A chain hoist's motor needs a housing that holds its stator, lines up its two end shields and gets rid of its heat. Positions run from the face of the front shield.
- Stator core: 102.1 mm across, from 26 to 96 mm. It has to stay put at up to 1.9 N m, hot or cold; a cut-out trips at 130 °C.
- Front shield at 0 and rear shield at 123 mm, each with a 101.96 mm spigot up to 3.5 mm long. They carry the rotor's bearings, and the air gap is only 0.3 mm.
- Four M5 tie rods join the shields, on a 122 mm circle at 45 degrees to the vertical.
- Heat: about 260 W for two minutes in every ten. A fan blows along the outside.
- The surrounding cover leaves 61.7 mm above and below the axis, and 68 mm to either side.
- Quantity: 5,000 a year.

Everything this housing needs runs lengthwise: the bore, the fins in the fan's stream and the ways for the tie rods. That makes it a length of extrusion, sawn to 123 mm. Aluminium 6063 extrudes well into thin fins and conducts heat well.

The tube is 108 mm outside with a 3 mm wall. Its fins stand 6 mm high and 1.8 mm thick, and roughly double the cooled surface. At 120 mm across them it still clears the cover by nearly 2 mm. The tie-rod ways are open along the outside by a 3 mm slot, so the extrusion die needs no small cores for them.

One 102 mm bore takes the core and both spigots. Bored right through, it keeps the bearings in line with the stator, as the 0.3 mm air gap demands.

The core is 0.1 mm larger than the bore and is gripped when cold. Aluminium expands more than steel, and the grip is gone after 0.1 / (102 x 0.000011) = 89 K of warming. A hole for a 3 mm pin at mid-stator secures the core then.

The model, in build123d:

```python
"""Motor frame. A finned extrusion with open ports for the tie rods, bored for the stator and both spigots.

It stands on its rear end: z = 0 is the rear shield's face, z = 123 the front shield's, and y points up in the hoist.
"""

import math
from build123d import *

BODY_X = 23.5
LEAD_IN = 0.5
STATOR_D = 102
STATOR_PIN = (3, 8)
FRAME_D, FIN_D, FRAME_X, FRAME_END, TIE_R = 108, 120, -BODY_X - 1.5, -148, 61
FRAME_L, FINS, FIN_T = FRAME_X - FRAME_END, 36, 1.8
STATOR_X = -51
STATOR_L = 70
STATOR_PIN_X = STATOR_X - STATOR_L / 2
TIE_BOLTS = [(TIE_R * math.cos(math.radians(a)), TIE_R * math.sin(math.radians(a))) for a in (45, 135, 225, 315)]
UP = (Align.CENTER, Align.CENTER, Align.MIN)
CUT = Mode.SUBTRACT
CLEARANCE = {2.5: 2.9, 4: 4.5, 5: 5.5, 6: 6.6, 8: 8.4}


def slope(degrees):
    return math.tan(math.radians(degrees))


def post(places, d, root, tip, draft=0, mode=Mode.ADD):
    """Bosses, cores or holes along z, d across at the tip and wider at the root by their draft."""
    wide = d + 2 * abs(tip - root) * slope(draft)
    with Locations(*[(*at, min(root, tip)) for at in places]):
        if draft:
            Cone(*((wide / 2, d / 2) if root < tip else (d / 2, wide / 2)), abs(tip - root), align=UP, mode=mode)
        else:
            Cylinder(d / 2, abs(tip - root), align=UP, mode=mode)


def corners(sketch):
    """The sharp corners of a sketch."""
    ends = [(edge @ at, edge % at) for edge in sketch.edges() for at in (0, 1)]
    ways = lambda vertex: [along for at, along in ends if (at - Vector(vertex)).length < 0.001]
    return [vertex for vertex in sketch.vertices() if Vector.cross(*ways(vertex)).length > 0.02]


def frame_section(bore):
    with BuildSketch() as section:
        Circle(FRAME_D / 2)
        with PolarLocations((FRAME_D + FIN_D) / 4 - 0.5, FINS, start_angle=180 / FINS):
            SlotOverall((FIN_D - FRAME_D) / 2 + 1, FIN_T)
        with PolarLocations(TIE_R, len(TIE_BOLTS), start_angle=45):
            with Locations((-3, 0)):
                SlotOverall(16, 10)
            Circle(CLEARANCE[5] / 2 + 0.1, mode=CUT)
            Rectangle(8, 3, align=(Align.MIN, Align.CENTER), mode=CUT)
        Circle(bore / 2, mode=CUT)
        fillet(corners(section), 0.6)
    return section.sketch


def stator_pin_hole(z):
    d, length = STATOR_PIN
    with Locations(Location((0, FRAME_D / 2, z), (90, 0, 0))):
        Cylinder(d / 2, length, align=UP, mode=CUT)
        with Locations((0, 0, length)):
            Cone(d / 2, 0, 0.3 * d, align=UP, mode=CUT)


with BuildPart() as frame:
    extrude(frame_section(STATOR_D), amount=FRAME_L)
    for mouth, way in ((0, 1), (FRAME_L, -1)):
        post([(0, 0)], STATOR_D, mouth, mouth + way * LEAD_IN, 45, CUT)
    stator_pin_hole(STATOR_PIN_X - FRAME_END)

result = frame.part
```
